The top cap of a water purifier is a formed sheet of flame-retardant ABS, 4 mm thick, without bosses. Two equal battens under its ceiling let it be screwed down from below.

Each batten stands on a level steel wing, 2 mm thick and 40 mm wide, whose top is 20 mm below the cap's ceiling. Measured along the cabinet from its centre, forward positive, the wing runs from -258 to 190 mm. Its two screw holes lie at -200 and 120 mm, 15 mm from the wing's outer edge. The screws are thread-forming, 4.8 x 13 mm. Behind, a flange of the rear panel ends at -265 mm.

Mains parts lie between the two battens, which close the gap under the cap along both sides. A sideways push of 171 N on the cap's top edge reaches the frame through both, about 85 N each. We need 800 a year.

Formed sheet gives a screw nothing to bite into, so this bar supplies the depth. It is sawn from 20 x 20 mm stock and drilled twice, which needs no tool of its own.

The material is the cap's own flame-retardant ABS. The two glue well to each other, and the bar is part of the wall round the mains parts.

Its height of 20 mm just fills the space between wing and ceiling, so the screws don't pull the cap down into a hollow. Its length of 440 mm closes nearly the whole side and ends 5 mm short of the rear panel's flange.

The pilot holes are 3.9 mm for the 4.8 mm screws. Through the 2 mm wing a screw still bites 11 mm deep, with 8 mm of plastic on either side of the hole against splitting. The glued face is large for its load: 85 N / (440 x 20 mm²) = 0.01 MPa.

The part in build123d (millimetres):

```python
"""Batten."""

from build123d import *

FRAME_TOP = 1176
CAP_TOP = 1200
CAP_T = 4
BATTEN = 20
BATTEN_X = (-260, 180)
BATTEN_SCREWS = (-200, 120)
PILOT = 3.9


def rod(d, start, end):
    way = Vector(end) - Vector(start)
    return Solid.make_cylinder(d / 2, way.length, Plane(start, z_dir=way))


def block(low, high):
    return Solid.make_box(*(Vector(high) - Vector(low)), Plane(low))


def holes(plane, d, points, deep=4):
    return [rod(d, plane.from_local_coords((u, v, -deep)), plane.from_local_coords((u, v, deep))) for u, v in points]


def cut(*solids):
    add(list(solids), mode=Mode.SUBTRACT)


with BuildPart() as part:
    add(block((BATTEN_X[0], -BATTEN / 2, 0), (BATTEN_X[1], BATTEN / 2, CAP_TOP - CAP_T - FRAME_TOP)))
    cut(*holes(Plane.XY, PILOT, [(x, 0) for x in BATTEN_SCREWS], BATTEN))

result = part.part
```
